This base stands on a radio's circuit board and carries the cord drive of its tuning scale. From the left fixing screw at the board's upper face (x right, y rear, z up), a second screw comes at (39.5, 0), both 2.2 x 6.5 tapping screws from below through the 1.6 mm board; three pulleys with 2.3 mm bores turn at (-7.8, -0.5), (45.8, -0.5) and (47.2, 7) between z 4.3 and 10.5, under a rail at z 10.7 to 11.9 that is glued to their posts and ties them, with 2.1 mm holes, the left one drawn out 0.3 mm each way along x; and a 3 mm tuning shaft, parallel to x at y -7.2 and z 7.4, must be carried between x 37.5 and 45.3. A drum 28.4 mm across turns about (19.5, 10) with its underside at z 1.9, soldered pins stand at (41.4, -7.2), (48.2, -8.7) and (48.2, -5.7), and the pointer's tail, at y 1.3 to 3.2 above z 8.1, must stop at x -4. The cord pulls with 1.6 N in each run, at z 9.15 on the left pulley; make 100,000 a year.

One ABS moulding holds every axis but the drum's, which the board carries, so the cord's path doesn't depend on how separate posts are fitted. The plate is 1.5 mm thick and passes 0.4 mm under the drum.

Each pulley post has a 4 mm shoulder up to z 4.2 and a 2.1 mm journal, with a 1.98 mm tip for the rail. On the left post two runs pull 3.2 N at 4.95 mm above the shoulder. Standing free, it would carry 16 N mm, or 17 MPa, all its life, and ABS would creep. That is why the tips reach through the rail and are glued there. The left hole is a slot along x, the way the cord pulls, so on that post only the glue holds: it must fill the 0.36 mm at the slot's ends and take about 2 N, which leaves about 5 MPa in the post.

The posts can't seat the rail. Their drafted journals end at 1.99 mm, so its 2.1 mm holes slide down over them, and on the posts alone it drops at least 0.2 mm onto the pulleys and pinches them. Three rests beside the pulleys therefore carry it at z 10.7. They stand at (-2.5, -1.4), (41, -2.3) and (43.9, 3.7), taper from 2 mm to 1.8 mm, and clear the pulleys, the cord and the pointer by at least 0.4 mm. The rail's weight lies between them, so it stays level while the glue sets.

Two upright bearings, each 2.1 mm thick, hold the shaft in 3.1 mm bores. A single side pin in the mould forms both bores, so they are in line. A small post stops the pointer's tail and overlaps it by 0.7 mm in height. Screw bosses of 4.4 mm give the tapping screws 5.1 mm of depth, and a 3 mm hole clears the soldered pin under the shaft, and the plate's edge stays 1.7 mm from the middle of the other two.

CAD program (CadQuery, mm):

```python
"""Dial base. The brief's datum, the left fixing screw at the board's upper face, lies at (120.5, 35, 22.1) here; the axes run the same way."""

import cadquery as cq

SPLIT = 20.5
DRAFT = 0.6
SIDE_Z = 29.5  # height of the tuning shaft's axis
KNOB_Y = 27.8
PILOT = 1.7
DIAL_SCREWS = [(120.5, 35), (160, 35)]
BOARD_Z = (SPLIT, SPLIT + 1.6)
POINTER_RANGE = (120, 162)
SHAFT_D = 3
DIAL_PULLEYS = [(112.7, 34.5), (166.3, 34.5), (167.7, 42)]
PULLEY_Z = (26.4, 32.6)
RAIL_Z = (32.8, 34)
RAIL_RESTS = [(118, 33.6), (161.5, 32.7), (164.4, 38.7)]  # clear of the pulleys, the cord and the pointer
BEARING_X = (158, 165.8)
JACK_PINS = [(161.9, KNOB_Y), (168.7, KNOB_Y - 1.5), (168.7, KNOB_Y + 1.5)]


def level(z):
    return cq.Workplane("XY", origin=(0, 0, z))


def rod(d, z, places, draft=0):
    return level(z[0]).pushPoints(places).circle(d / 2).extrude(z[1] - z[0], taper=draft)


z = (BOARD_Z[1], BOARD_Z[1] + 1.5)
stop = POINTER_RANGE[0] - 3.5

plate = (
    level(z[0])
    .polyline([(110.2, 31.5), (156.5, 31.5), (156.5, 24.5), (167, 24.5), (167, 31), (171, 31), (171, 44.7), (164.5, 44.7), (164.5, 38.6), (110.2, 38.6)])
    .close()
    .extrude(z[1] - z[0])
    .edges("|Z")
    .fillet(1)
    .cut(rod(3, z, JACK_PINS[:1]))
)

bearings = (
    level(z[1])
    .pushPoints([(BEARING_X[0] + 1, KNOB_Y), (BEARING_X[1] - 1, KNOB_Y)])
    .rect(2.1, 5.8)
    .extrude(SIDE_Z + 2.7 - z[1], taper=DRAFT)
)
shaft = (
    cq.Workplane("YZ", origin=(BEARING_X[0] - 1, 0, 0))
    .moveTo(KNOB_Y, SIDE_Z)
    .circle((SHAFT_D + 0.1) / 2)
    .extrude(BEARING_X[1] - BEARING_X[0] + 2)
)

# the pointer's left stop
pointer_stop = (
    level(z[1])
    .moveTo(stop - 0.715, 37.8)
    .rect(1.57, 1.6)
    .extrude(30.9 - z[1], taper=DRAFT)
)

result = (
    plate
    .union(rod(4, (z[1], PULLEY_Z[0] - 0.1), DIAL_PULLEYS, draft=2))
    .union(rod(2.1, (PULLEY_Z[0] - 0.1, RAIL_Z[0]), DIAL_PULLEYS, draft=0.5))
    .union(rod(1.98, RAIL_Z, DIAL_PULLEYS))
    .union(rod(2, (z[0], RAIL_Z[0]), RAIL_RESTS, draft=DRAFT))  # from the board up, as the third reaches past the plate's edge
    .union(bearings)
    .cut(shaft)
    .union(pointer_stop)
    .union(rod(4.4, (z[1], z[1] + 3.6), DIAL_SCREWS, draft=1))
    .cut(rod(PILOT, (z[0], z[1] + 3.6), DIAL_SCREWS))
)
```
